- Lower housing of a small diaphragm valve. One design serves two duties: a nozzle closed from above, and a poppet closed from below.
- Datum: the top flange face, on the axis.
- Cover: 127 mm diameter, eight M6 bolts on a 112 mm circle, clamping a 2 mm diaphragm that flexes inside 76 mm diameter.
- Piston: 44 mm head with a 35 mm skirt. It must be stopped with the head's underside 6 mm below the datum. The skirt reaches 12.5 mm down at most.
- Spring: 30 mm diameter, standing 30 mm below the datum.
- Screwed-in seat: M18 x 1, 7 mm long, directly below the spring. A 16 mm poppet moves 3 mm beneath it.
- Inlet from below and outlet to one side, both 1/2 NPT.
- 12.1 bar of water; the space under the diaphragm must stay drained.
- Two per system, 1,200 a year.

The recess, well, seat thread and inlet lie on one axis, so the body is a turned shape on a casting. Sand-cast brass does not rust and threads well.

From the top there is a recess 6 mm deep, whose floor is the piston's stop, then a 38 mm well, 30 mm deep. The skirt clears the well by 1.5 mm, so the piston hangs free of it. At full pressure the head lands with about 3.4 kN on the 386 mm² between 38 and 44 mm diameter, roughly 9 MPa.

A 7 mm web holds the seat's thread. Below it the 1/2 NPT inlet leaves room for the poppet. The outlet sits 24 mm down and meets the well through an 11 mm hole. A 3 mm hole from the recess floor joins that passage and drains the space under the diaphragm.

The outside tapers from the 8 mm flange to a 32 mm hexagon, which takes a wrench and leaves about 5 mm of wall round the inlet thread.

CAD program (CadQuery, mm):

```python
"""Pilot body."""

from math import radians, tan
import cadquery as cq

DN15_DEEP, DN15_BAND, DN15_DRILL, DN15_NOSE = 15, 30, 18.3, 20.1
SPARE = 3  # thread that stays free in a made-up joint
PILOT_D, PILOT_T, PILOT_H, PILOT_CONE, PILOT_AF, PILOT_BOLT_R, PILOT_BOLTS = 127, 8, 62, 42, 32, 56, 8
OUTLET_X = 47
OUTLET_Z = -24
RECESS_R = 38
RECESS_DEEP = 6
WELL_D = 38
WELL_DEEP = 30
WEB_T = 7
NOZZLE_M = 18
VENT_X = 22

PILOT_TOP = cq.Plane.named("XY")
PILOT_INLET = cq.Plane((0, 0, -PILOT_H), (1, 0, 0), (0, 0, -1))
PILOT_OUTLET = cq.Plane((OUTLET_X, 0, OUTLET_Z), (0, 1, 0), (1, 0, 0))


def bore(d, deep, on):
    """A round cutter that goes `deep` into the face `on`."""
    return cq.Workplane(on).circle(d / 2).extrude(-deep)


def tapped(on, deep):
    """A pipe-threaded port in the face `on`, drilled `deep`."""
    return bore(DN15_NOSE, DN15_DEEP + SPARE, on).union(bore(DN15_DRILL, deep, on))


def pilot_casting():
    body = (
        cq.Workplane("XZ")
        .polyline([
            (0, 0),
            (PILOT_D / 2, 0),
            (PILOT_D / 2 - 0.2, -PILOT_T),
            (PILOT_CONE + 2, -PILOT_T),
            (PILOT_CONE - 2, -PILOT_T - 4),
            (19.5, -48),
            (0, -48),
        ])
        .close()
        .revolve(360, (0, 0, 0), (0, 1, 0))
    )

    height = PILOT_H - 48
    flats = (
        cq.Workplane("XY", origin=(0, 0, -PILOT_H))
        .polygon(6, PILOT_AF - 2 * height * tan(radians(2)), circumscribed=True)
        .workplane(offset=height)
        .polygon(6, PILOT_AF, circumscribed=True)
        .loft(ruled=True)
        .rotate((0, 0, 0), (0, 0, 1), 30)
    )

    wide = DN15_BAND / 2
    outlet = (
        cq.Workplane("YZ")
        .moveTo(-wide, OUTLET_Z)
        .threePointArc((0, OUTLET_Z - wide), (wide, OUTLET_Z))
        .lineTo(wide + 0.6, -PILOT_T)
        .lineTo(-wide - 0.6, -PILOT_T)
        .close()
        .extrude(OUTLET_X + 2)
    )
    # the outlet face leans with the draft
    face_x = OUTLET_X - 0.4
    low, high = OUTLET_Z - 20, OUTLET_Z + 20
    side = (
        cq.Workplane("XZ")
        .polyline([(-1, low), (face_x - 0.03 * 20, low), (face_x + 0.03 * 20, high), (-1, high)])
        .close()
        .extrude(PILOT_AF, both=True)
    )
    return body.union(flats).union(outlet.intersect(side))


recess = (
    cq.Workplane("XZ")
    .polyline([(0, 0), (RECESS_R, 0), (RECESS_R - RECESS_DEEP, -RECESS_DEEP), (0, -RECESS_DEEP)])
    .close()
    .revolve(360, (0, 0, 0), (0, 1, 0))
)
vent = cq.Workplane("XY").center(VENT_X, 0).circle(3 / 2).extrude(OUTLET_Z)
bolt_holes = (
    cq.Workplane("XY")
    .polarArray(PILOT_BOLT_R, 180 / PILOT_BOLTS, 360, PILOT_BOLTS)
    .circle(6.6 / 2)
    .extrude(-PILOT_T)
)

result = (
    pilot_casting()
    .cut(recess)
    .cut(bore(WELL_D, WELL_DEEP, PILOT_TOP))
    .cut(bore(NOZZLE_M, PILOT_H, PILOT_TOP))
    .cut(tapped(PILOT_INLET, PILOT_H - WELL_DEEP - WEB_T))
    .cut(tapped(PILOT_OUTLET, 22))
    .cut(bore(11, OUTLET_X - 10, PILOT_OUTLET))
    .cut(vent)  # drains the room under the diaphragm
    .cut(bolt_holes)
)
```
